Two hand-cast silicone parts, a vessel body and its cap, meet with a gap between them. This part fills the gap and lets the cap settle evenly.

- Body: flat top face 15.6 mm across, bore 8 mm.
- Cap: shoulder 15 mm across, with a 9 mm plug that passes through this part and does the sealing.
- Nominal gap when closed: 1.0 mm. Casting error may change it by a few tenths, and contact should remain all round.
- An elastic strap presses the cap down with about 7 N in all; that must be enough to close the gap.
- 15 to 50 °C, taken apart for cleaning between runs.
- 20 a year.

Only 7 N is available, spread over the 113 mm² between the cap's shoulder and its plug: 0.06 N/mm². Solid rubber would hardly give at that pressure, so the cap would ride on its high spots. I take soft closed-cell silicone sponge, which stands the temperature and does not soak up spilled liquid.

The thickness is 1.5 mm. In a 1.0 mm gap it is squeezed by a third, so a gap a few tenths wider is still filled. The bore is 9 mm, the size of the plug, which centres the ring. The outside is 15.5 mm, so it supports the whole shoulder and stays on the body's top. A plain flat ring can be laser-cut from sheet, without any tool to pay for.

The part in CadQuery (millimetres):

```python
"""Joint ring."""

import cadquery as cq

RING_T = 1.5
RING_D = 15.5
RING_BORE = 9

result = (
    cq.Workplane("XY")
    .circle(RING_D / 2)
    .circle(RING_BORE / 2)
    .extrude(RING_T)
)
```
